Design the endless track for one side of a 290 g desk robot that is pushed along by hand and must stay where it is left. It runs on two wheels with axles 83 mm apart and 17.8 mm above the desk. Each wheel has 15 tooth gaps, 2 mm wide at their floor on radius 11.9 and 5.8 wide at the tooth tips on radius 16.6. Its flanges are 27.2 mm across and stand 26.4 mm apart. Upright, the robot's body hangs 19.6 mm above the axle line; tilted 4° sideways, its edge comes down to 16.2 mm above that line. A fixed plate between the wheels reaches 9.2 mm above and below the axle line. The whole robot may take no more than 0.5 N to push, so the track should pull with no more than about 1 N in each run. It is used indoors, and four are needed a year.

Links and pins would drag, so I fold one thin wall into a closed band. It is ABS filament, printed on edge as a single unbroken bead 0.4 mm thick, which bends easily round the wheels.

The count follows from the wheels. Two half turns take 15 folds, and 13 more on each run make 41, with a pitch of 83 / 13 = 6.385 mm. Inside, the folds taper to fit the tooth gaps; outside, they leave flat treads 4.3 wide on radius 17.8. The folds reach in to radius 11.9, so the flanges overlap them by 1.7 and keep the track on. A width of 25 leaves 1.4 between the flanges. When the body tilts sideways, it bows the top run down by 1.6; the folds then still clear the plate by about 1.

An oval band would spring back to its own shape and move the robot. This one is therefore heat-set to a circle about 86 mm across, which is stretched by 3.5 % on the wheels. I estimate a pull of 0.9 N in each run, to be tested.

The part in build123d (millimetres):

```python
"""Track, drawn as it lies on its wheels: x runs along it, y is up, and the origin is midway between the axles at their height.
One folded wall: flat ribs outside, tapered folds inside that mesh with the wheels. At rest it is a circle 85.6 mm across
its treads: it is printed so, or printed as drawn here and then heat-set to that circle."""

from build123d import *

WHEELBASE = 83
TRACK_WIDTH, TRACK_R, TREAD_WIDTH = 25, 17.8, 4.3
TRACK_WALL, TRACK_BEVEL = 0.4, 0.25  # one wide bead, as thick in its corners as along it; round a wheel it has 12 MPa
FOLD_R, GROOVE = 11.9, 1.1  # where the folds lie in the wheel, and the floor of a groove
TEETH, FOLDS = 15, 41
TRACK_PITCH = 2 * WHEELBASE / (FOLDS - TEETH)


def on_wheels(folds):
    """So many folds along the fitted loop: a place on the line between the axles, with y outward."""
    half, along = divmod(folds, FOLDS / 2)
    run = max(along - TEETH / 2, 0)
    return Rot(0, 0, 180 * half) * Pos(WHEELBASE / 2 - run * TRACK_PITCH, 0) * Rot(0, 0, 180 + (along - run) * 360 / TEETH)


lying = on_wheels

cell = [(0, GROOVE / 2, FOLD_R + TRACK_WALL), (0.5, TREAD_WIDTH / 2, TRACK_R)]
corners = [(lying(k + step) * Pos(side * half, r)).position for k in range(FOLDS) for step, half, r in cell for side in (1, -1)]
with BuildPart() as track:
    with BuildSketch():
        Polygon(*corners, align=None)
        offset(amount=-TRACK_WALL, kind=Kind.INTERSECTION, mode=Mode.SUBTRACT)
    extrude(amount=TRACK_WIDTH / 2, both=True)
    chamfer([edge for edge in track.edges().filter_by(Axis.Z) if not edge.is_interior], TRACK_BEVEL)

result = track.part
```
